This piece carries a corner of a transport vehicle down to its swivel caster. Heights are from the ground.

Its foot stands on a caster pad at 145 and its head meets a 40 mm wide rail at 300. The swivel axis is 25 mm nearer the vehicle's middle than the post's axis, and the wheel trails by 35 mm. A brace joins the side facing the vehicle's middle, from 264 to 294. On the side facing the centre line, a cross tube joins from 260 to 300 and a cable tray's flange covers 215 to 242. A small bracket sits on the outer side, from 282 to 289.

The worst load is 3 kN upwards at the wheel, with 1.4 kN backwards when it strikes a floor joint. The vehicle drives ahead and astern alike, and the blow always comes against its travel. The frame is a welded one. The yearly need is 480.

Bending decides this post, not compression. Below the brace it hangs free, so the floor joint gives 1.4 kN x 264 mm = 370 N m. The wheel stands up to 60 mm off the post's axis, which adds 3 kN x 60 mm = 180 N m.

Sawn square tube in S235 bends equally well both ways and offers flat faces to the brace, cross tube and tray. With 40 x 40 x 4 the section modulus is about 5,800 mm³. The stress is 95 MPa from bending and 5 from compression: 100 MPa, under half of yield, so a single blow doesn't bend it. For welds that are struck at every floor joint the swing counts: 370 N m make 64 MPa, and a fillet weld across the tube's wall bears about 70 MPa two million times. From one side only, the worst blow could fall that often, with little to spare. But when the vehicle drives back, the blow comes from the other side and the wheel swings to 10 mm beyond the post's axis: 370 + 30 = 400 N m the other way. Between that and the 550 N m before lie 950 N m, or 164 MPa, which the weld bears about 150,000 times. That is enough only if most joints strike softer, which strain gauges on the first vehicle's posts must show.

The tube is cut to 155 mm, the distance from pad to rail. Both ends are welded shut, so it needs a vent. A 4 mm hole at mid-height would lie behind the tray's flange; I put it 39 mm above the foot instead.

The model, in build123d:

```python
"""Caster post, lying along x with its middle at the origin: the foot is at -x, and +z faces the vehicle's centre line."""

from build123d import *

HEIGHT = 350
DECK_T = 10
DECK_Z = HEIGHT - DECK_T
TUBE = 40
TUBE_R = 4
POST_WALL = 4
POST_R = 6
CASTER_H = 135
CASTER_PAD = (120, 100, 10)
RAIL_Z = DECK_Z - TUBE
POST_L = RAIL_Z - CASTER_H - CASTER_PAD[2]
VENT = 4
UP = (Align.CENTER, Align.CENTER, Align.MIN)


def rounds(spots, d, z0, z1, plane=Plane.XY, mode=Mode.ADD):
    with Locations(*(plane.location * Pos(x, y, z0) for x, y in spots)):
        Cylinder(d / 2, z1 - z0, align=UP, mode=mode)


def holes(spots, d, z0=-100, z1=100, plane=Plane.XY):
    rounds(spots, d, z0, z1, plane, Mode.SUBTRACT)


def tube(side, wall, length, r=TUBE_R):
    """Square tube along x."""
    with BuildSketch(Plane.YZ) as section:
        RectangleRounded(side, side, r)
        RectangleRounded(side - 2 * wall, side - 2 * wall, r - wall, mode=Mode.SUBTRACT)
    extrude(section.sketch, length / 2, both=True)


POST_VENT = -POST_L / 4

with BuildPart() as p:
    tube(TUBE, POST_WALL, POST_L, POST_R)
    holes([(POST_VENT, 0)], VENT, 0, TUBE)

result = p.part
```
